One of twelve rods that clamp an electrolyzer stack, it pulls with 34.6 kN cold and 41.5 kN warm. Heights count from its lower end: an M24 nut sits at 0 to 47 mm, locked by a 5 mm cross pin at 6; an insulating sleeve with a 24.4 mm bore covers it from 47 to 551; an M24 collar works at 648 to 670, and an M24 lock nut ends at 699. Before the stack is pressed together, the collar's top stands as high as 723 mm, and a fitter must be able to hold the rod from above while both upper nuts pass over its end. The air is damp, nothing may stand higher than 839 mm, and 1,200 rods are needed a year.

The load is modest for M24: 41,500 / 353 = 118 MPa in the thread. Tempered 42CrMo4 carries that with ample reserve, and nickel plating protects it from the damp.

The rod is 743 mm long. Its lower thread is 52 mm, for the 47 mm nut. The upper one is 100 mm, from 634 to 734, so the collar has full thread both at its working height and on the unpressed stack.

Above it stands a hexagon 17 mm across flats and 9 high, for the fitter's spanner. Its corners are turned to 19 mm, less than the core of an M24 nut, so both nuts slip over it.

The bar is sawn and threaded on the lathe, then the hexagon is milled and the 5 mm cross hole drilled. Chamfers of 2 mm start the nuts.

CAD program (FreeCAD, mm):

```python
"""Tie rod."""

import math

import FreeCAD as App
import Part
from FreeCAD import Vector

M24 = (24, 3)
EDGE_BREAK = 0.5
ROD_D, ROD_PROUD, ROD_CHAMFER = M24[0], 44, 2
ROD_HEX_AF, ROD_HEX_D, ROD_HEX_H = 17, 19, 9
CROSS_PIN_D = 5
CROSS_PIN_Z = 6
CROSS_PIN_ANGLE = 60
FOOT_H = 92
BASE_T = 40
ANCHOR_SQUARE_H = 20
ANCHOR_CROWN_H = 27
POCKET_DEPTH = 6
INSULATOR_T = 3
COLLECTOR_T = 10
CELLS = 138
TERMINAL_T = 4
SEPARATOR_T, CHANNEL_T, COVER_FRAME_T, MEMBRANE_T, CATHODE_T = 0.4, 0.8, 0.4, 0.2, 0.9
PORT_PLATE_T, TOP_PLATE_T = 38, 30
DISC_T = 3.5
DISC_CONE = 1.5
DISCS_NESTED, DISC_GROUPS, DISC_DEFLECTION = 4, 6, 0.5
GROUP_H = DISCS_NESTED * DISC_T + DISC_CONE - DISC_DEFLECTION
PACK_H = DISC_GROUPS * GROUP_H
SEAT_T = 2.5
COLLAR_H = 22
RING_T = 4
NUT_M24 = 21.5
LOCK_T = 3.4
BASE_Z = FOOT_H - BASE_T
ANCHOR_H = ANCHOR_SQUARE_H + ANCHOR_CROWN_H
ANCHOR_Z = BASE_Z + POCKET_DEPTH - ANCHOR_H
LOWER_COLLECTOR_Z = FOOT_H + INSULATOR_T
LOWER_TERMINAL_Z = LOWER_COLLECTOR_Z + COLLECTOR_T
CELLS_Z = LOWER_TERMINAL_Z + TERMINAL_T
POROUS_LEVEL = SEPARATOR_T + CHANNEL_T
MEMBRANE_LEVEL = POROUS_LEVEL + COVER_FRAME_T
CATHODE_LEVEL = MEMBRANE_LEVEL + MEMBRANE_T
CELL_PITCH = CATHODE_LEVEL + CATHODE_T
UPPER_TERMINAL_Z = CELLS_Z + CELLS * CELL_PITCH
UPPER_COLLECTOR_Z = UPPER_TERMINAL_Z + TERMINAL_T
PORT_PLATE_Z = UPPER_COLLECTOR_Z + COLLECTOR_T + INSULATOR_T
TOP_PLATE_Z = PORT_PLATE_Z + PORT_PLATE_T
SEAT_Z = TOP_PLATE_Z + TOP_PLATE_T
PACK_Z = SEAT_Z + SEAT_T
COLLAR_Z = PACK_Z + PACK_H
RING_Z = COLLAR_Z + COLLAR_H
TIE_NUT_Z = RING_Z + RING_T + LOCK_T
ROD_L = round(TIE_NUT_Z + NUT_M24 + ROD_PROUD - ANCHOR_Z)


def rod_hexagon():
    """A spanner holds the rod here."""
    radius = ROD_HEX_AF / 2 / math.cos(math.radians(30))
    angles = [math.radians(30 + 60 * i) for i in range(6)]
    points = [Vector(radius * math.cos(a), radius * math.sin(a), 0) for a in angles]
    return Part.Face(Part.makePolygon(points + points[:1]))


shoulder = ROD_L - ROD_HEX_H
rod = Part.makeCylinder(ROD_HEX_D / 2, ROD_HEX_H, Vector(0, 0, shoulder))
top_edges = [e for e in rod.Edges if abs(e.CenterOfMass.z - ROD_L) < 0.01]
rod = rod.makeChamfer(EDGE_BREAK, top_edges)
rod = rod.common(rod_hexagon().extrude(Vector(0, 0, ROD_L)))

shank = Part.Face(Part.makePolygon([
    Vector(0, 0, 0),
    Vector(ROD_D / 2 - ROD_CHAMFER, 0, 0),
    Vector(ROD_D / 2, 0, ROD_CHAMFER),
    Vector(ROD_D / 2, 0, shoulder - ROD_CHAMFER),
    Vector(ROD_D / 2 - ROD_CHAMFER, 0, shoulder),
    Vector(0, 0, shoulder),
    Vector(0, 0, 0),
]))
rod = rod.fuse(shank.revolve(Vector(0, 0, 0), Vector(0, 0, 1), 360)).removeSplitter()

pin_axis = App.Rotation(Vector(0, 0, 1), CROSS_PIN_ANGLE).multVec(Vector(1, 0, 0))
pin_start = Vector(0, 0, CROSS_PIN_Z) - pin_axis * ROD_D
rod = rod.cut(Part.makeCylinder(CROSS_PIN_D / 2, 2 * ROD_D, pin_start, pin_axis))

result = rod
Part.show(result)
```
